- Protects the joint where a speedometer cable leaves its gearbox on a motorcycle's front axle: keeps water out of the crimp, and stops the casing from kinking at the metal's end.
- Distances run from the ferrule's flange, 13 mm across, which it should meet.
- Ferrule tube: 8.2 mm across and 19 mm long. From 8 to 17.5 mm it is crimped to a hexagon, 7.6 mm across flats and 8.8 over corners.
- Beyond it, vinyl casing of 6.5 mm, which bends with steering and suspension, down to 150 mm radius.
- Slid on along the casing from its far end, over the finished crimp, and held without tools or clips.
- Sun, ozone, salt spray, −15 to 70 °C.
- One per cable, 40,000 a year.

It has to stretch on, grip, bend and live outdoors, which points to moulded EPDM.

The first 20 mm are bored 7.6 mm and grip the 8.2 mm tube by stretch, with a 0.8 mm chamfer to start over the metal. The middle is bored 6.7 mm, just free of the casing, so little of it drags as it slides on. Only the last 5 mm, at 5.9 mm, grip the casing and close the end against water.

For the bend I make it 81 mm long. It tapers from 13.2 mm at the flange to 11.5 mm at the first groove, and the ribs beyond run from 12.4 mm down to 10.8 mm. Five grooves, 1.2 mm deep and 7.3 mm apart, soften the outer half, so stiffness falls away gradually from the ferrule. The thinnest wall, under the last groove, is about 1 mm.

The grooves would lock in a mould that opened endwise, so it parts along the axis, with a pin for the bore.

The model, in CadQuery:

```python
"""Boot."""

import cadquery as cq

CASING_D = 6.5
FERRULE_D = 8.2
CASING_SEAT = 19
BOOT_LENGTH, BOOT_D, BOOT_WAIST, RIB_D, BOOT_END_D = 81, 13.2, 11.5, 12.4, 10.8
GROOVES, FIRST_GROOVE, GROOVE_PITCH, GROOVE_MOUTH, GROOVE_ROOT, GROOVE_DEPTH = 5, 43, 7.3, 2.8, 1, 1.2
BOOT_POCKET = CASING_SEAT + 1
BOOT_GRIP, BOOT_BORE, BOOT_LIP, BOOT_LEAD_IN = 0.6, 6.7, 5, 0.8  # it grips the ferrule, and the casing with a short lip


def rod(d, z0, z1):
    """A cylinder on the z axis."""
    return cq.Workplane("XY", origin=(0, 0, z0)).circle(d / 2).extrude(z1 - z0)


def boot_body():
    def rib(z):
        return (RIB_D + (BOOT_END_D - RIB_D) * (z - FIRST_GROOVE) / (BOOT_LENGTH - FIRST_GROOVE)) / 2

    side = [(0, 0), (BOOT_D / 2, 0)]
    for k in range(GROOVES):
        z = FIRST_GROOVE + k * GROOVE_PITCH
        before, after, root = z - GROOVE_MOUTH / 2, z + GROOVE_MOUTH / 2, rib(z) - GROOVE_DEPTH
        side += [(rib(before) if k else BOOT_WAIST / 2, before), (root, z - GROOVE_ROOT / 2), (root, z + GROOVE_ROOT / 2), (rib(after), after)]
    side += [(BOOT_END_D / 2, BOOT_LENGTH), (0, BOOT_LENGTH)]
    section = cq.Sketch().polygon(side + side[:1]).vertices("not <X").fillet(0.5).reset()
    return cq.Workplane("XZ").placeSketch(section).revolve(360, (0, 0, 0), (0, 1, 0))


boot = (
    boot_body()
    .cut(rod(FERRULE_D - BOOT_GRIP, 0, BOOT_POCKET))
    .cut(rod(BOOT_BORE, 0, BOOT_LENGTH - BOOT_LIP))
    .cut(rod(CASING_D - BOOT_GRIP, 0, BOOT_LENGTH))
    .faces("<Z")
    .edges(cq.selectors.RadiusNthSelector(0))
    .chamfer(BOOT_LEAD_IN)
)

result = boot
```
